A servomotor needs a lid over its resolver and plugs, taken off for service. It closes a casting whose outline is a cross, 126 mm over 81 mm arms, with a register 114 mm across and 3.5 mm deep. Round the joint lies a 1 mm gasket in a 0.8 mm rebate. Four M4 threads wait at (±32, ±55), and each screw has a sealing washer 7 mm across and 1 mm thick. The shaft's 12 mm tail turns up to 7 mm behind the joint. Long 6 mm hexagon bits must pass outside the lid at (±46, ±46). It may project 35 mm at most. Nothing loads it but its screws and knocks; it sees dust and splashes. 12,000 are needed a year.

Only the joint needs accuracy, so the cover is die-cast in A380 with its screw holes cored, and one turning cut finishes face and spigot. It is 13 mm deep with a 3 mm end wall, which leaves 3 mm behind the turning shaft tail.

The spigot is 113.8 mm across, 0.2 mm under the register. It has only to place the cover, and that play lets it come off easily. The joint closes metal to metal, so the rebate alone sets the gasket's squeeze.

The screw heads sit in 7.6 mm pockets on seats 4 mm from the joint. An M4 x 12 with its washer then reaches 7 mm into the thread, and its head stays below the surface. Four more bosses take no screw but have the same pockets; solid, they would be 12 mm lumps beside a 3 mm wall.

The part in build123d (millimetres):

```python
"""End cover."""

import functools
import math
from build123d import *

BODY, LOBE, CHANNEL_R, EDGE_R = 125, 80, 11, 4.5
COVER_L = 13
STOCK, LEAD_IN = 0.5, 0.5
SHORT_DRAFT = 1.5
SHORT_CORE_DRAFT = 3
FLOOR_R = 1.2
ROOM_R = 3
CORE_TIP_R = 0.8
BOSS_D = 12
ROOM = 117
ROOM_LOBE = 72
REAR_REGISTER = 114
REAR_SPIGOT_L = 3
SPIGOT_PLAY = 0.04
BOSS_FAR, BOSS_NEAR = 55, 32
TIE_AT = [(i * BOSS_FAR, j * BOSS_NEAR) for i in (1, -1) for j in (1, -1)]
COVER_AT = [(y, x) for x, y in TIE_AT]
SHIELD_PROUD = 0.5
COVER_EDGE_R = 1.5
REAR_CHANNEL_R = 10  # a long 6 mm hexagon bit passes straight down the channels to the mounting screws
SPIGOT_BORE = 108
COVER_WALL = 3
COVER_HOLE = 4.5
COVER_SEAT = 4
COVER_POCKET = 7.6


def lean(length, angle):
    return length * math.tan(math.radians(angle))


def drafted(sketch, z0, z1, angle, mode=Mode.ADD):
    """The sketch at z0, narrowing toward z1."""
    face = sketch.face().moved(Location((0, 0, z0)))
    if face.normal_at().Z * (z1 - z0) < 0:
        face = -face
    prism = Solid.extrude(face, (0, 0, z1 - z0))
    sides = [f for f in prism.faces() if abs(f.normal_at().Z) < 0.5]
    add(prism.draft(sides, Plane((0, 0, z0), z_dir=(0, 0, z1 - z0)), angle), mode=mode)


def half_section(points):
    """A closed outline of (radius, z) or (radius, z, corner radius)."""
    with BuildSketch(Plane.XZ) as outline:
        with BuildLine():
            Polyline([p[:2] for p in points], close=True)
        make_face()
        for r, z, corner in (p for p in points if len(p) == 3):
            fillet(outline.vertices().sort_by_distance((r, z, 0))[0], corner)
    return outline.sketch


def turned(points, mode=Mode.ADD, at=((0, 0),)):
    """A half section revolved about Z, at each of the places."""
    solid = Solid.revolve(half_section(points).face(), 360, Axis.Z)
    with Locations(*at):
        add(solid, mode=mode)


def cored(d, z0, z1, at, angle=SHORT_DRAFT, blind=False):
    """Cast holes that widen from d at z0 toward z1."""
    turned([(0, z0), (d / 2, z0, CORE_TIP_R) if blind else (d / 2, z0), (d / 2 + lean(abs(z1 - z0), angle), z1), (0, z1)], Mode.SUBTRACT, at)


def cross(grow=0.0, channel_r=CHANNEL_R):
    """The body's outline, grown all round."""
    with BuildSketch() as outline:
        Rectangle(BODY + 2 * grow, LOBE + 2 * grow)
        Rectangle(LOBE + 2 * grow, BODY + 2 * grow)
        fillet([v for v in outline.vertices() if abs(abs(v.X) - abs(v.Y)) > 1], EDGE_R + grow)
        fillet([v for v in outline.vertices() if abs(abs(v.X) - abs(v.Y)) < 1], channel_r - grow)
    return outline.sketch


def room_outline(round_d, bosses, lobe=ROOM_LOBE, roof=ROOM / 2):
    """The inside of a casting: it follows the lobes, with bosses in their corners and an arc at each channel."""
    with BuildSketch() as outline:
        Rectangle(ROOM, lobe)
        with Locations((0, roof)):
            Rectangle(lobe, roof + ROOM / 2, align=(Align.CENTER, Align.MAX))
        Circle(round_d / 2)
        with Locations(bosses):
            Circle(BOSS_D / 2, mode=Mode.SUBTRACT)
        fillet(corners(outline), ROOM_R)
    return outline.sketch


def corners(sketch):
    """The vertices at which an outline has a kink."""
    ends = [(edge @ t, edge % t) for edge in sketch.edges() for t in (0, 1)]
    ways = {v: [way for place, way in ends if (place - Vector(v)).length < 1e-4] for v in sketch.vertices()}
    return [v for v, (a, b) in ways.items() if a.cross(b).length > 0.02]


def edges_at(part, z):
    return part.edges().filter_by(Plane.XY).filter_by_position(Axis.Z, z - 0.01, z + 0.01)


def spigot_outline(d, face, tip):
    """From the chamfered tip of a spigot to the face that it stands on."""
    return [(d / 2 - LEAD_IN, tip), (d / 2, tip + math.copysign(LEAD_IN, face - tip)), (d / 2, face)]


def turn_spigot(d, face, tip, inside=0):
    beyond = tip + math.copysign(1, tip - face)
    turned([(inside, tip), *spigot_outline(d, face, tip), (BODY, face), (BODY, beyond), (inside, beyond)], Mode.SUBTRACT)


@functools.cache
def end_cover_casting():
    floor, spigot = COVER_L - COVER_WALL, REAR_REGISTER / 2 + STOCK
    with BuildPart() as room:
        drafted(room_outline(SPIGOT_BORE + 1, TIE_AT + COVER_AT), -REAR_SPIGOT_L, floor, SHORT_CORE_DRAFT)
        fillet(edges_at(room, floor), FLOOR_R)
    with BuildPart() as casting:
        drafted(cross(SHIELD_PROUD, REAR_CHANNEL_R), 0, COVER_L, SHORT_DRAFT)
        drafted(cross(SHIELD_PROUD, REAR_CHANNEL_R), 0, -STOCK, 10)
        fillet(edges_at(casting, COVER_L), COVER_EDGE_R)
        turned([(0, -REAR_SPIGOT_L), (spigot, -REAR_SPIGOT_L), (spigot + 0.2, 0), (0, 0)])
        add(room.part, mode=Mode.SUBTRACT)
        cored(COVER_HOLE, COVER_SEAT, -STOCK, COVER_AT, SHORT_CORE_DRAFT)
        cored(COVER_POCKET, COVER_SEAT, COVER_L, TIE_AT + COVER_AT, SHORT_CORE_DRAFT)
    return casting.part


with BuildPart() as cover:
    add(end_cover_casting())
    turn_spigot(REAR_REGISTER - 5 * SPIGOT_PLAY, 0, -REAR_SPIGOT_L)

result = cover.part
```
